Design the wheel that takes the drive from an 8-tooth pinion (module 0.3, 20°, shift +0.6, centres 5.55 mm) and passes 0.078 N m to the small gear that carries it. That carrier has nine stub teeth of module 0.3, shift +0.5, ground to 2.665 over the tips with roots at 2.25, above a shoulder. Take the top of the output wheel beneath as height 0: the shoulder is at 0.3, the stubs end at 1.6, and a collar on the output shaft overhangs at 1.8. The shaft itself is 2.8 thick there, with its axis 6.0 from this wheel's, and a round pocket 9.3 across encloses the rim. The gear floats 0.1 upward in greased, dry surroundings; the yearly need is 3,000.

Space decides this wheel. Centres of 5.55 call for 29 teeth, and the shift of -0.6 that balances the pinion brings the tips down to 8.94 mm. That leaves 0.13 to the output shaft and 0.18 to the pocket. A thickness of 1.2 leaves 0.3 above and below, or 0.2 above at full float.

The teeth carry 78 / 4.35 = 18 N, about 165 MPa at the root with a form factor of 0.3. I choose 16MnCr5 and case-harden it for wear.

The hole is broached to the carrier's tooth form: 2.65 across the grooves, so the ground tips sit 0.015 tight and centre the wheel, and 2.4 across the lands, which clear the stubs' roots. The flanks carry the torque at about 50 MPa. One side of the hole is chamfered to lead the stubs in. A flat disc with no hub lets the hob cut straight through.

The part in CadQuery (millimetres):

```python
"""Third wheel, drawn upside down: z = 0 is its upper face, at height 1.5 in the brief.

The chamfered face, z = 1.2, goes down onto the carrier's shoulder at height 0.3.
"""

import math
import cadquery as cq

BACKLASH = 0.005


class Gear:
    def __init__(self, teeth, shift, face, backlash=BACKLASH):
        self.teeth, self.shift, self.face, self.backlash = teeth, shift, face, backlash


MODULE, PRESSURE_ANGLE = 0.3, 20
THIRD_WHEEL = Gear(29, -0.6, 1.2)
THIRD_PINION = Gear(9, 0.5, 2.5)
TOPPING = 0.09  # off a pinion's tip diameter, which leaves its teeth a land


def tip_d(gear):
    return MODULE * (gear.teeth + 2 + 2 * gear.shift) - TOPPING * (gear.shift > 0)


class Seat:  # a wheel's toothed hole, in which the teeth of the pinion that carries it run on as stubs and are driven by it
    def __init__(self, bore, across):
        self.bore, self.across = bore, across


THIRD_SEAT = Seat(2.4, 2.65)
GEAR_CHAMFER = 0.1


def polar(radius, degrees):
    return radius * math.cos(math.radians(degrees)), radius * math.sin(math.radians(degrees))


def tooth_gaps(gear, height):
    """The involute gaps of a gear, as a hob cuts them; a tooth stands on +x."""
    pitch_r, pressure = MODULE * gear.teeth / 2, math.radians(PRESSURE_ANGLE)
    base_r, root_r = pitch_r * math.cos(pressure), pitch_r + MODULE * (gear.shift - 1.25)
    thickness = MODULE * (math.pi / 2 + 2 * gear.shift * math.tan(pressure)) - gear.backlash

    def half_gap(r):
        roll = math.acos(min(base_r / r, 1))
        return 180 / gear.teeth - math.degrees(thickness / 2 / pitch_r + math.tan(pressure) - pressure - math.tan(roll) + roll)

    end_r = tip_d(gear) / 2 + 0.05 * MODULE
    radii = [base_r + (end_r - base_r) * share for share in (0, 0.1, 0.3, 0.65, 1)]
    left = [polar(r, half_gap(r)) for r in radii]
    right = [polar(r, -half_gap(r)) for r in radii]
    root_left, root_right = polar(root_r, half_gap(base_r)), polar(root_r, -half_gap(base_r))
    gap = (
        cq.Workplane("XY")
        .moveTo(*root_left)
        .lineTo(*left[0])
        .threePointArc(left[1], left[2])
        .threePointArc(left[3], left[4])
        .lineTo(end_r + MODULE, 0)
        .lineTo(*right[4])
        .threePointArc(right[3], right[2])
        .threePointArc(right[1], right[0])
        .lineTo(*root_right)
        .threePointArc((root_r, 0), root_left)
        .close()
        .extrude(height)
    )
    return cq.Workplane("XY").polarArray(0, 180 / gear.teeth, 360, gear.teeth).eachpoint(gap.val())


def toothed_hole(its_pinion, seat, height):
    """A pinion's stubs; the bore clears their roots."""
    return cq.Workplane("XY").circle(seat.across / 2).extrude(height).cut(tooth_gaps(its_pinion, height))


gear = THIRD_WHEEL
its_pinion = THIRD_PINION
seat = THIRD_SEAT

result = (
    cq.Workplane("XY")
    .circle(tip_d(gear) / 2)
    .extrude(gear.face)
    .faces(">Z")
    .workplane()
    .cskHole(seat.bore, seat.across + 2 * GEAR_CHAMFER, 90)
    .cut(toothed_hole(its_pinion, seat, gear.face))
    .cut(tooth_gaps(gear, gear.face))
)
```
